A robot's tool shaft slides up and down and needs a mechanical stop at each end of its stroke. The same piece should serve both ends, so 1,200 are needed each year.

The shaft is 20 mm in diameter. At each place it has a groove for a DIN 471 circlip, 1.2 mm thick, whose ears reach 13.6 mm from the axis. The stop lands on a urethane ring, 24 mm inside and 40 mm outside, and the circlip lies on the side away from that ring. The landing force is up to 750 N, and the stop must not creep or rattle between landings.

The upper one sinks into an opening 52 mm across. The lower one lands on a ring that lies flush in a mouth 46 mm across, and enters that mouth as the ring gives. Both are in plain view, and the lower one is close to the work, where hands and wiping cloths reach it. A dealer must be able to take them off with a hexagon key and circlip pliers.

Two holds share the work: the circlip takes the landing force, and a clamp stops any rattle. The collar is 12 mm thick and 44 mm across, so it covers the 40 mm urethane ring and keeps 4 mm of clearance all round in the upper opening and 1 mm in the lower mouth. The ring's area is 804 mm², and 750 N presses on it with 0.9 MPa.

On the far side, a recess 29 mm across and 2.5 mm deep hides the circlip, ears included, and gives it a flat floor to bear on.

One 1.6 mm slit lets an M4 screw close the 20 mm bore on the shaft. The screw lies 15.5 mm from the axis, with its head sunk in the rim. The two outer edges are chamfered by 1 mm for hands and cloths, the mouths of bore and recess by 0.5 mm. The slit's edges on the rim and on both faces, and the mouths of the screw's holes in the rim, are broken by 0.3 mm. Left sharp, they would catch a cloth or scratch a hand: the hole for the screw's head meets the rim aslant, at an edge of only 28° on its outer side.

Stainless steel 303 needs no coating that wiping could wear away, and it turns well from bar.

The model, in CadQuery:

```python
"""Stop collar."""

import math
import cadquery as cq

LEAD_IN = 0.5
EDGE_BREAK = 0.3  # on the slit, and on the screw's holes in the rim
CLEAR = {3: 3.4, 4: 4.5, 5: 5.5, 6: 6.6, 8: 9}
CBORE = {3: (6.5, 3.3), 4: (8, 4.5), 5: (10, 5.5), 6: (11, 6.5), 8: (14, 8.5)}
SHAFT_D = 20
COLLAR_D = 44
COLLAR_T = 12
COLLAR_SLIT, COLLAR_SCREW_X, COLLAR_SEAT_Y = 1.6, 15.5, 6
COLLAR_RECESS = (29, 2.5)


def collar_profile():
    bore, r, t = SHAFT_D / 2, COLLAR_D / 2, COLLAR_T
    recess, floor = COLLAR_RECESS[0] / 2, COLLAR_T - COLLAR_RECESS[1]
    return [
        (bore + LEAD_IN, 0),
        (r - 1, 0),
        (r, 1),
        (r, t - 1),
        (r - 1, t),
        (recess + LEAD_IN, t),
        (recess, t - LEAD_IN),
        (recess, floor),
        (bore, floor),
        (bore, LEAD_IN),
    ]


def break_slit(body):
    """Cuts back the slit's edges on both faces, the rim and its chamfers, each by a square bar that lies along it, corner first."""
    r, t, out = COLLAR_D / 2, COLLAR_T, 1
    side = (COLLAR_SLIT / 2 + EDGE_BREAK + out) * math.sqrt(2)
    for x, z, lean in ((r, 0, 90), (r - 0.5, 0.5, 45), (r, t / 2, 0), (r - 0.5, t - 0.5, -45), (r, t, -90)):
        bar = (
            cq.Workplane("XY")
            .box(side, side, 2 * t)
            .rotate((0, 0, 0), (0, 0, 1), 45)
            .translate((out, 0, 0))
            .rotate((0, 0, 0), (0, 1, 0), lean)
            .translate((x, 0, z))
        )
        body = body.cut(bar)
    return body


COLLAR_SCREW = cq.Workplane("XZ", origin=(COLLAR_SCREW_X, COLLAR_SEAT_Y, COLLAR_T / 2))

collar = (
    cq.Workplane("XZ")
    .polyline(collar_profile())
    .close()
    .revolve(360, (0, 0, 0), (0, 1, 0))
    .cut(cq.Workplane("XY").box(COLLAR_D, COLLAR_SLIT, COLLAR_T, centered=(False, True, False)))
)
collar = (
    break_slit(collar)
    .cut(COLLAR_SCREW.circle(CBORE[4][0] / 2).extrude(-COLLAR_D))
    .cut(COLLAR_SCREW.circle(CLEAR[4] / 2).extrude(COLLAR_SEAT_Y))
    .cut(COLLAR_SCREW.circle(4 / 2).extrude(COLLAR_D))
)
rim = max(collar.faces("%CYLINDER").vals(), key=lambda f: f.Area())
collar = collar.newObject([e for mouth in rim.innerWires() for e in mouth.Edges()]).chamfer(EDGE_BREAK)

result = collar
```
